- Carries a servo motor's ratings and serial number for the motor's whole life
- Sits on the underside of a painted aluminium tube, 116 mm across
- Two grooves along the tube leave about 80 mm of smooth arc between them
- It must also cover the mouth of a 4 mm pin hole on the centre line, 81 mm behind the tube's front end
- The collar at the tube's rear has a radius of 58.5 mm; the plate must not stand out past it, or it rubs first when the motor is set down
- The flange at the tube's front is 116 mm square, so its underside is level with the tube, 58 mm from the axis; the collar begins 195 mm behind it
- Oil mist, cleaning water, a warm surface
- 10,000 a year

Thin aluminium strip takes print and bends easily, so the plate is blanked from 1050-H14 and formed to the tube's 58 mm radius on a multi-slide. Formed to that curve, it does not pull at its adhesive.

It is 0.3 mm thick. Its outside lies at radius 58.3 mm, which leaves 0.2 mm for the adhesive within the collar's radius. A thin liquid film takes 0.04 mm of that; a tape thicker than 0.2 mm would lift the plate past the collar.

The collar's radius alone would allow a strip of 0.46 mm. But the motor is set down on its flange too: a straight line from the 116 mm flange to the collar passes the plate's front edge at 58.03 mm, and that strip would stand 0.43 mm past it, before any adhesive, and rub first. A thinner strip is not enough by itself: with the flange at 116 mm, the 0.3 mm plate on its film still stands 0.31 mm past the line. So the flange's designer is asked to make the flange 117 mm square, level with the collar; the plate then lies 0.16 mm inside both.

The plate is 76 mm long and 36 mm round the arc, well clear of the grooves. With its front edge 10 mm behind the tube's end, it reaches to 86 mm and laps the pin hole by 3 mm at the rear. It has no holes of its own, so nothing pierces the tube for it.

The model, in CadQuery:

```python
"""Rating plate. Origin: on the axis, at its front edge. It curves round the housing, about +X."""

import math
import cadquery as cq

HOUSING_D = 116
PLATE_L = 76
PLATE_W = 36
PLATE_T = 0.3  # with its adhesive, it stays inside the collar, which stands 0.5 out from the tube

PLATE_ANGLE = math.degrees(PLATE_W / (HOUSING_D / 2 + PLATE_T / 2))

plate = (
    cq.Workplane("XZ")
    .moveTo(HOUSING_D / 2, -PLATE_L)
    .rect(PLATE_T, PLATE_L, centered=False)
    .revolve(PLATE_ANGLE, (0, 0, 0), (0, 1, 0))
    .rotate((0, 0, 0), (0, 0, 1), -PLATE_ANGLE / 2)
)

result = plate
```
